Close the underside of a toy drone's arm, hold the rotor's lower bearing, and carry a folding leg.

Datum in mm: rotor axis and arm's underside; x toward the root, z up, right-handed.

- Arm: a channel 7.6 wide inside, straight to x 53, then bending toward −y at 17 radius, 6.4 wide, to an 8.2 hub at (66.9, −7.2). Its underside rises 4.3 near x 50. Round the rotor it is a housing of 7.4 inside radius, whose wall has a window under each boss at y ±9, 4.7 wide at z 5.3 and wider below.
- Arm's bosses: (0, ±9) ending at z 5.3, and (42, 0) at z 3, for 1.4 screws.
- Bearing: 4 x 2, z 1 to 3, in line with another in the arm.
- Motor: 7 x 20 from x 8.3, axis z 5, giving off 0.9 W. Six vents of 2.6 in the arm above it let air in.
- Leg: pin 1.5 at x −2, y −2, z −4; cheeks 2.6 apart. It swings 73.5°, clicking at both ends: for a catch, the cheeks have a step 1.9 above the pin when the leg is down, and notches 1.8 to 3.5 along the leg from the pin.

The foot, 24 below the pin, takes 4 N sideways. 200,000 a year.

Bearing alignment rules the fit. Along the arm the cover has 0.12 mm of play on each side, but its round end is a spigot of 7.38 mm radius in the 7.4 mm housing. The bearing seat stands on that end. Six narrow ribs in its bore crush as the bearing goes in and centre it without stretching the wall.

The 1 mm plate is moulded ABS. Three tubes rise to the arm's bosses and sink the screw heads. Two cradles hold the motor from below, and six slots of 4.8 x 2.2 mm let its warm air out.

The leg's lug is 2.3 mm thick between the cheeks. Four newtons at the foot, 28 mm below the lug's root, give 112 N mm on about 5.2 mm³, or 22 MPa, still to be tested. The 1 mm plate beside the lug would be worse off by itself: the screws at y ±9 answer with 6.2 N each, which 5.8 mm from the lug's face gives 36 N mm on about 1 mm³, or 37 MPa, and ABS yields at about 40. So two ribs 0.8 mm thick and 2 mm high run on top of the plate, from the bearing seat to the tubes at y ±9; plate and rib together have about 1.7 mm³, which brings it to 21 MPa. A rib 0.5 mm high on each side of the lug spreads the cheeks and clicks the leg into both positions, so no spring is needed.

The model, in build123d:

```python
"""Front arm cover right. It is built with y reversed, and mirrored at the end."""

import functools
import math
from collections import namedtuple
from build123d import *

WALL = 1.0
DRAFT = 1.0
LOW_DRAFT = 0.6  # the ribs of the leg's catch, and those beside the bearing seat
KNURL_PRESS = 0.02  # under a knurl, whose crests stand 0.1 proud on each side
RIB_PRESS, RIB_R, RIBS = 0.06, 0.3, 6  # crush ribs centre each bearing; its shoulder and the shaft keep it in
SMALL, LARGE = 1.4, 1.7  # thread-forming screws
CLEAR = {SMALL: 1.6, LARGE: 1.9}
WELL = {SMALL: 2.9, LARGE: 3.6}
Arm = namedtuple("Arm", "name x y z sweep straight fold vents trunnion")
FRONT = Arm("front", 75, -64, 28.4, 28.5, 53, 117, 3, 1.7)
RIGHT = 1
ARM_HALF = 4.8
NECK_R, NECK_ANGLE, NECK_WALL, NECK_LEAD = 17, 55, 1.6, 6  # the side walls thicken toward the root
ROOT_LOW, ROOT_TOP = 4.3, 11.8
KNEE, KNEE_RAMP = 3.2, 3.4  # the underside steps up just before the neck
POD_R = 8.4
POD_DECK = 13.2
BARREL_AT = 9
TUBE_D = 4.6
TUBE_H = 5.3
ARM_SCREW_X, ARM_SCREW_Z, SCREW_SEAT = 42, 3, 1.1
COVER_GAP, COVER_FIT = 0.12, 0.02  # along the arm, and at the spigot in the pod, which lines the two bearings up
GATE_FLAT = 0.6  # a flat on the cover's spigot keeps the gate's vestige off the pod's wall
OUTLETS, OUTLET_L, OUTLET_W = (12.4, 16, 19.6, 23.2, 29.8, 33.4), 4.8, 2.2  # the air from the vents leaves through the cover
MOTOR_D = 7
MOTOR_L = 20
MOTOR_X = 8.3
MOTOR_Z = 5
CRADLES = (9.1, 26.5)
BEARING_D, BEARING_W, BEARING_LIP = 4, 2, 3.2  # 681XZZ
BEARING_Z = (WALL, POD_DECK - WALL - BEARING_W)
LEG_HINGE = (-2, 2, -4)  # from the rotor axis and the arm's underside, before the mirroring
LEG_T = 4.8
LEG_WALL = 1.1
LUG_R = 2.2
LUG_HALF = 1.15
PIN_D = 1.5
CATCH_X, CATCH_Z, CATCH_H, CATCH_RAMP, CATCH_PRELOAD = (1.7, 3.4), 1.9, 0.5, 50, 0.15  # from the pin
LEG_GAP = LEG_T / 2 - LEG_WALL


def lean(height, draft=DRAFT):
    return abs(height) * math.tan(math.radians(draft))


def polar(r, angle, centre=(0, 0)):
    return (centre[0] + r * math.cos(math.radians(angle)), centre[1] + r * math.sin(math.radians(angle)))


def both_sides(half):
    """A symmetric outline from its right half, which runs from front to back."""
    return [*half, *((-p[0], *p[1:]) for p in reversed(half) if p[0])]


def oblong(x0, x1, y0, y1, *radius):
    x0, x1 = sorted((x0, x1))
    y0, y1 = sorted((y0, y1))
    return [(x0, y0, *radius), (x1, y0, *radius), (x1, y1, *radius), (x0, y1, *radius)]


def outline(points, inset=0.0):
    """A face from corners (x, y) or (x, y, radius), moved inward by inset."""
    if sum(p[0] * q[1] - q[0] * p[1] for p, q in zip(points, [*points[1:], points[0]])) < 0:
        points = points[::-1]
    spots, corners = [Vector(*p[:2]) for p in points], []
    for before, here, after in zip([spots[-1], *spots], spots, [*spots[1:], spots[0]]):
        a, b = (Vector(0, 0, 1).cross(way.normalized()) for way in (here - before, after - here))
        corners.append((here + (a + b) * (inset / (1 + a.dot(b))), math.copysign(1, a.cross(b).Z)))
    face = Face(Wire.make_polygon([c for c, _ in corners]))
    for point, (corner, convex) in zip(points, corners):
        if len(point) > 2:
            face = face.fillet_2d(max(point[2] - inset * convex, 0.15), [face.vertices().sort_by_distance(corner)[0]])
    return face


def slab(points, z0, z1, draft=0.0, inset=0.0, mode=Mode.ADD, on=Plane.XY):
    """Extrudes an outline from z0 to z1; its walls lean in by the draft."""
    start = on.offset(z0) * outline(points, inset)
    if draft:
        return loft([start, on.offset(z1) * outline(points, inset + lean(z1 - z0, draft))], ruled=True, mode=mode)
    return extrude(start, abs(z1 - z0), dir=on.z_dir * math.copysign(1, z1 - z0), mode=mode)


def post(at, z0, z1, d, draft=DRAFT, mode=Mode.ADD, on=Plane.XY):
    """A round boss or bore with its root at z0 and the diameter d at z1."""
    place = Plane(on.from_local_coords((*at, z0)), on.x_dir, on.z_dir * math.copysign(1, z1 - z0))
    height = abs(z1 - z0)
    add(Solid.make_cone(d / 2 + lean(height, draft), d / 2, height, place) if draft else Solid.make_cylinder(d / 2, height, place), mode=mode)


def hole(at, z0, z1, d, on=Plane.XY):
    post(at, z0, z1, d, 0, Mode.SUBTRACT, on)


def lead_in(at, z, way, d, size=0.3, on=Plane.XY):
    """Chamfers the mouth of a bore that runs from z in the direction way."""
    post(at, z, z + way * size, d, 45, Mode.SUBTRACT, on)


def bearing_seat(z, depth):
    """For a 681XZZ: a loose bore with narrow ribs that crush, so the wall round it isn't overstretched."""
    with BuildSketch(Plane.XY.offset(z), mode=Mode.PRIVATE) as bore:
        Circle(BEARING_D / 2 + 0.05)
        with PolarLocations((BEARING_D - RIB_PRESS) / 2 + RIB_R, RIBS):
            Circle(RIB_R, mode=Mode.SUBTRACT)
    extrude(bore.sketch, depth, mode=Mode.SUBTRACT)
    lead_in((0, 0), z, math.copysign(1, depth), BEARING_D - 2 * RIB_PRESS, 0.35)


def turned(points, mode=Mode.ADD):
    """Revolves a profile of (radius, z) about z."""
    return revolve(Plane.XZ * outline(points), Axis.Z, mode=mode)


SIDE = Plane.XZ  # x, z; its own z runs toward -y
END = Plane.YZ  # y, z; its own z is x


def hand(arm, side):
    """1 for the arms whose rotors turn anticlockwise; the others are their mirror images."""
    return side if arm.y > 0 else -side


def on_neck(arm, angle, out=0.0):
    """A point of the curved neck, out from its centre line."""
    return polar(NECK_R + out, angle - 90, (arm.straight, NECK_R))


def arm_plan(arm, half, narrower=0.0):
    neck = half - narrower
    with BuildSketch() as plan:
        with BuildLine():
            flank = [(0, half), *([(arm.straight - NECK_LEAD, half)] if narrower else []), (arm.straight, neck)]
            Polyline(*reversed(flank), *((x, -y) for x, y in flank))
            for out in (neck, -neck):
                ThreePointArc(*(on_neck(arm, NECK_ANGLE * k / 2, out) for k in range(3)))
            ThreePointArc(on_neck(arm, NECK_ANGLE, neck), polar(neck, NECK_ANGLE, on_neck(arm, NECK_ANGLE)), on_neck(arm, NECK_ANGLE, -neck))
        make_face()
    return plan.face()


def arm_rim(arm, lift=0.0):
    """The arm's underside from the side: level, then a ramp up to the root."""
    knee = arm.straight - KNEE - lift / 2
    return [(-30, lift), (knee, lift), (knee + KNEE_RAMP, ROOT_LOW + lift), (95, ROOT_LOW + lift)]


def under_arm(arm, mode=Mode.ADD, lift=0.0):
    slab([*arm_rim(arm, lift), (95, -30), (-30, -30)], -40, 40, mode=mode, on=SIDE)


def barrels():
    return [(0, -BARREL_AT), (0, BARREL_AT)]


def motor_room():
    """The cradles of arm and cover centre the can."""
    hole((0, MOTOR_Z), MOTOR_X, MOTOR_X + MOTOR_L, MOTOR_D, END)


def leg_catch():
    """The two ribs of the leg's detent, about its pin. Their lower ramps hold the leg down, and their inner flanks hold it folded."""
    (x0, x1), crest, slope = CATCH_X, LUG_HALF + CATCH_H, math.tan(math.radians(CATCH_RAMP))
    ramp = lambda y: (y, CATCH_Z + (y - LEG_GAP - CATCH_PRELOAD) / slope)
    with BuildPart() as catch:
        slab(both_sides([ramp(LUG_HALF - 0.1), ramp(crest + 0.1), (crest + 0.1, -LEG_HINGE[2])]), x0, x1, on=END)
        slab([(x, way * y) for way in (1, -1) for x, y in ((x0, LUG_HALF), (x0 + CATCH_H, crest), (x1 - 0.3, crest), (x1, LUG_HALF))[::way]],
             -LEG_HINGE[2], 0, LOW_DRAFT, mode=Mode.INTERSECT)
    return catch.part


@functools.cache
def arm_cover(arm):
    half, root = ARM_HALF - WALL - COVER_GAP, on_neck(arm, NECK_ANGLE)
    with BuildPart() as cover:
        add(arm_plan_solid(arm, half))
        under_arm(arm, Mode.INTERSECT, WALL)
        under_arm(arm, Mode.SUBTRACT)
        hole(root, 0, ROOT_TOP, 2 * ARM_HALF - WALL)
        spigot = POD_R - WALL - COVER_FIT
        turned([(0, 0), (spigot, 0), (spigot - lean(WALL - 0.3), WALL - 0.3), (spigot - 0.3, WALL), (0, WALL)])
        slab(oblong(-POD_R, GATE_FLAT - spigot, -POD_R, POD_R), 0, WALL, mode=Mode.SUBTRACT)
        with BuildSketch(), Locations([(x, 0) for x in OUTLETS]):
            SlotOverall(OUTLET_L, OUTLET_W, rotation=90)
        extrude(amount=WALL, mode=Mode.SUBTRACT)
        for at, top in [*((at, TUBE_H) for at in barrels()), ((ARM_SCREW_X, 0), ARM_SCREW_Z)]:
            post(at, 0, top, TUBE_D)
            post(at, 0, top - SCREW_SEAT, WELL[SMALL] - 0.1, mode=Mode.SUBTRACT)
            hole(at, 0, top, CLEAR[SMALL])
        # Seat of the lower bearing, 681XZZ
        post((0, 0), WALL, BEARING_Z[0] + BEARING_W, BEARING_D + 2 * WALL, 0)
        bearing_seat(BEARING_Z[0] + BEARING_W, -BEARING_W)
        hole((0, 0), BEARING_Z[0] - 0.15, BEARING_Z[0], BEARING_LIP)
        for x in CRADLES:
            slab(oblong(x - 0.6, x + 0.6, -half + 0.1, half - 0.1), WALL, MOTOR_Z - 1.6)
        motor_room()
        if arm is FRONT:
            x, y, z = LEG_HINGE
            nose = x + CATCH_X[1] + 0.1
            lug = [(x - LUG_R - 0.15, 0), (x - LUG_R, z - LUG_R, 2), (x + LUG_R, z - LUG_R, 2), (nose, z + CATCH_Z - 0.6), (nose + 0.05, 0)]
            slab(lug, -y - LEG_T / 2, -y + LEG_T / 2, on=SIDE)
            for way in (-1, 1):
                wedge = [(y + way * (LUG_HALF + 0.04), 0), (y + way * (LUG_HALF - 0.04), -7), (y + way * 4, -7), (y + way * 4, 0)]
                slab(wedge, x - 4, x + 4, mode=Mode.SUBTRACT, on=END)
            add(leg_catch().moved(Location(LEG_HINGE)))
            hole((x, z), -y - LEG_T, -y + LEG_T, PIN_D - KNURL_PRESS, SIDE)
            for way in (-1, 1):  # ribs from the bearing seat to the tubes stiffen the plate against a knock on the leg
                slab(oblong(-0.4, 0.4, way * (BEARING_D / 2 + 0.6), way * (BARREL_AT - 2)), WALL, BEARING_Z[0] + BEARING_W, LOW_DRAFT)
    return cover.part


def arm_plan_solid(arm, half):
    """The cover's outline, drafted from the ramp's foot so that it clears the arm's walls."""
    return Solid.make_loft([(Plane.XY.offset(z) * arm_plan(arm, half - lean(z), NECK_WALL - WALL)).outer_wire() for z in (0, ROOT_LOW + 2 * WALL)], ruled=True)


part = arm_cover(FRONT)
way = hand(FRONT, RIGHT)

with BuildPart() as piece:
    add(part)
    if way < 0:
        mirror(about=Plane.XZ, mode=Mode.REPLACE)

result = piece.part
```
